Once the coils are in a generator's stator, something must shut each slot and keep the packed wires out of the air gap, where a rotor turns 0.75 mm from the core's bore. From the core's axis, the slot's mouth is 2.5 mm wide between 48 and 48.8 mm radius, the tooth tips then slope back to a width of 4.4 mm at 49.2 mm, and beyond that the flanks open at 5° each and carry 0.18 mm of paper; the wires need the space beyond 49.8 mm. The piece is pushed in from one end of the 124 mm core, whose paper stands out 2.5 mm at both ends, is varnished and baked in place, sits in an alternating magnetic field at up to 140 °C with peaks of 150, and is needed 54,000 times a year.

A steel strip would lead the magnets' flux from tooth to tooth past the coil, and an aluminium one would heat up with eddy currents. I use glass-reinforced plastic, which does neither and, with a resin chosen for it, bears the heat. The section is the same all along, so it can be pultruded as a strip and only sawn to length. The glass then runs lengthwise and keeps the thin piece stiff while it is pushed in.

The section is 1 mm thick and 3.8 mm wide, narrowing to 2.5 mm at the mouth. Its two bevels have the slope of the tooth tips and reach 0.67 mm under each, so the wires press it into its seat. Its face stays 0.8 mm back from the bore, clear of the rotor.

About 0.1 mm of play to the paper on each side lets it slide in without scraping, and varnish fills that gap later. At 129 mm it ends flush with the paper, so the wires stay covered for as far as the paper reaches.

CAD program (OpenSCAD, mm):

```openscad
// Slot wedge.

$fn = 96;

SLOTS = 36;
SLOT_PITCH = 360 / SLOTS;
STACK_L = 124;
TOOTH_W = 4.2;
SLOT_MOUTH_W = 2.5;
MOUTH_R = 48.8;
TOOTH_TIP_R = 49.2;
WEDGE_BACK_R = 49.8;
SLOT_FLARE = SLOT_PITCH / 2;  // of each flank, between parallel-sided teeth
PAPER_T = 0.18;  // aramid paper, class H
LINER_CUFF = 2.5;
WEDGE_PLAY = 0.1;  // a side, to the liner

// At that distance along the slot's middle line.
function slot_half_width(radius, inset = 0) =
    radius * tan(SLOT_FLARE) - (TOOTH_W / 2 + inset) / cos(SLOT_FLARE);

// The coils press its bevels on the tooth tips.
module wedge_section() {
    half = slot_half_width(TOOTH_TIP_R, PAPER_T) - WEDGE_PLAY;
    mouth = SLOT_MOUTH_W / 2;
    slope = (TOOTH_TIP_R - MOUTH_R) / (slot_half_width(TOOTH_TIP_R) - mouth);
    bevel_end = MOUTH_R + slope * (half - mouth);
    polygon([
        [MOUTH_R, -mouth],
        [bevel_end, -half],
        [WEDGE_BACK_R, -half],
        [WEDGE_BACK_R, half],
        [bevel_end, half],
        [MOUTH_R, mouth]
    ]);
}

module wedge() {
    linear_extrude(height = STACK_L + 2 * LINER_CUFF, center = true)
        wedge_section();
}

wedge();
```
